A steel bumper hangs under the skirt of a driverless truck and has to come off for service. It is held at four points, two on the front wall and two on the side walls, 159 mm further back, and we need the piece that takes the bolt at each: 240 a year.

Take the lower edge of the 6 mm skirt wall as the datum for height, and the wall's inside face for depth. The bumper's plate lies flat against that lower edge. An M10 bolt comes up through it, with its axis 25 mm inside the wall, and there is no reach for a spanner above.

The truck can push against an obstacle with 3.5 kN, in any level direction. The obstacle may meet the bumper as low as 50 mm below the wall's edge. Assume that one point takes all of it.

With no spanner above, the thread has to be in the piece itself. A tab of 12 mm S355 gives the M10 bolt 1.2 diameters. It is laser-cut, tapped, and welded to the inside of the wall with its underside level with the wall's lower edge, so the bumper plate seats on both.

The tab is 40 wide and 45 deep: 25 from the wall to the bolt and 20 beyond it. A push along the wall bends the tab in its own plane, where it is stiff: 3,500 x 25 / (12 x 40² / 6) = 27 MPa at the weld.

A push from ahead, 50 below the tab, also tips the bumper. Its rear presses up at the side walls, 159 further back, and a front bolt is pulled down with 3,500 x 50 / 159 = 1,100 N. That bends the tab across its thickness: 1,100 x 25 / (40 x 12² / 6) = 29 MPa. Even the sum of both, 56 MPa, is far below the 355 at which S355 yields.

The two free corners are rounded to R10. The wall edge stays straight and square for its weld, and the same tab serves all four places.

The model, in build123d:

```python
"""Bumper tab. The origin is on the bolt's axis, level with the wall's lower edge; the wall's inside face is at y = -25."""

import math
from build123d import *

UP = (0, 0, 1)
PLATE = 12
TAB = 40


def sin(degrees):
    return math.sin(math.radians(degrees))


def tan(degrees):
    return math.tan(math.radians(degrees))


def outline(*corners):
    """A sketch through corners (u, v), or (u, v, radius) where they are rounded."""
    ends = []
    for before, here, after in zip(corners[-1:] + corners[:-1], corners, corners[1:] + corners[:1]):
        point, radius = Vector(here[:2]), here[2] if len(here) > 2 else 0
        back, on = (Vector(before[:2]) - point).normalized(), (Vector(after[:2]) - point).normalized()
        half = back.get_angle(on) / 2
        ends.append((point + back * radius / tan(half), point + (back + on).normalized() * (radius / sin(half) - radius), point + on * radius / tan(half)) if radius else (point,))
    return through(ends)


def through(arcs):
    """A sketch along arcs of three points, or single points, with straight lines between them."""
    edges = []
    for here, after in zip(arcs, arcs[1:] + arcs[:1]):
        if len(here) > 1:
            edges.append(Edge.make_three_point_arc(*here))
        if (Vector(after[0]) - Vector(here[-1])).length > 1e-6:
            edges.append(Edge.make_line(here[-1], after[0]))
    return Face(Wire(edges))


def plate_z(sketch, thickness, z=0, mode=Mode.ADD):
    """Extrudes a sketch of (x, y) from z upward."""
    extrude(Plane.XY.offset(z) * sketch, thickness, dir=UP, mode=mode)


with BuildPart() as tab:
    plate_z(outline((-TAB / 2, -25), (TAB / 2, -25), (TAB / 2, 20, 10), (-TAB / 2, 20, 10)), PLATE)
    Hole(5)

result = tab.part
```
